Inside a robot joint, power wires (a 6 mm bundle), a 2 mm data line, three air hoses and a thin coaxial line leave a rotating tube of 20 to 23 mm bore through a round circuit board. The joint turns up to ±180°, and the lines should twist, not bend, so they must be tied close to the axis just behind the board. Two M3 spacers offer their ends at (±35.9, -20.8) from the axis, at least 10 mm behind the board. The tube's plastic liner stands 1 mm out of the board. Half of the space round the axis must stay open for the lines to leave. Pull on the ties is a few newtons. A rubber end cap with a 0.25 mm wall is shrunk onto the tie point and gives the ties their grip. 800 a year.

A tie point near the axis, held from two spacers at one side, is a small bent bracket. It is laser cut from 1.5 mm stainless steel 304, which needs no coating, and tumbled to break the edges that the lines could touch.

Two arms, 7 mm wide at the spacers and 4.4 mm at their narrowest, near the tongue, run from the spacers to a tongue 8 mm wide. The tongue is bent up toward the board with a 1.5 mm inner radius, and its face stands 3.5 mm from the axis. It rises 7.5 mm from the spacers' ends, which leaves 2.5 mm to the board and 1.5 mm to the liner at the shortest spacers, or 2.25 mm and 1.25 mm with the rubber cap on. The side beyond the axis stays open.

CAD program (build123d, mm):

```python
"""Cable bridge large. Stands on two of the board's spacers. All lines are tied to its tongue, close to the joint's axis, so that they twist and hardly bend."""

import math
from dataclasses import dataclass
from build123d import *

CLEARANCE = {2.5: 2.9, 3: 3.4, 4: 4.5, 5: 5.5, 6: 6.6, 8: 9, 10: 11, 12: 13.5, 16: 17.5}


@dataclass(frozen=True)
class Board:
    """A round drive board. Sockets: radius and angle about the joint's axis."""
    name: str
    d: float
    bore: float
    circle: float
    screw: float
    notch: float
    sockets: tuple
    bridge: tuple  # the cable bridge over it: its tongue's face and its back from the axis, and the knees of its arms from the middle


LARGE_BOARD = Board("large", 92, 24, 83, 3, 35, (("in", 27, 142), ("out", 27, 38), ("motor", 25.5, 270), ("brake", 30, 184), ("light", 34, 0), ("spare", 38, 345),
                                                 ("data in", 32, 107), ("data out", 32, 73)), (3.5, 16, 20))
STANDOFF_START = 90
BRIDGE_SHEET, BRIDGE_ARM, BRIDGE_TONGUE = 1.5, 7, (8, 7.5)  # the tongue's width, and how far it rises from the spacers' ends (z = 0) toward the board (+Z)


def polar(r, angle):
    return r * math.cos(math.radians(angle)), r * math.sin(math.radians(angle))


def circle(screws, start=None):
    """The places of a screw circle; the first lies half a step from X unless start says otherwise."""
    _, count, d = screws
    return [polar(d / 2, (180 / count if start is None else start) + 360 * k / count) for k in range(count)]


def standoff_spots(board):
    return circle((board.screw, 3, board.circle), STANDOFF_START)


def bridge_outline(board, nose):
    """The corners of a cable bridge's plan, which ends toward the axis at y = nose."""
    (face, back, knee), (x, y), half = board.bridge, standoff_spots(board)[2], BRIDGE_ARM / 2
    side = [(BRIDGE_TONGUE[0] / 2, nose), (BRIDGE_TONGUE[0] / 2, -face - 3 * BRIDGE_SHEET), (knee + 2, y + half), (x + half, y + half),
            (x + half, y - half / 2), (x + half / 2, y - half), (knee, y - half), (knee / 2, -back)]
    return [*side, *((-x, y) for x, y in side[::-1])]


board = LARGE_BOARD

t, (width, drop), face = BRIDGE_SHEET, BRIDGE_TONGUE, board.bridge[0]
with BuildPart() as bridge:
    with BuildSketch():
        Polygon(*bridge_outline(board, -face - 2 * t)[::-1], align=None)
        with Locations(*standoff_spots(board)[1:]):
            Circle(CLEARANCE[board.screw] / 2, mode=Mode.SUBTRACT)
    extrude(amount=-t)
    with BuildSketch(Plane.YZ):
        with Locations((-face - 2 * t, t)):
            Circle(2 * t)
            Circle(t, mode=Mode.SUBTRACT)
            Rectangle(2 * t, 2 * t, align=(Align.MIN, Align.MAX), mode=Mode.INTERSECT)
        with Locations((-face - t, t)):
            Rectangle(t, drop - t, align=Align.MIN)
    extrude(amount=width / 2, both=True)

result = bridge.part
```
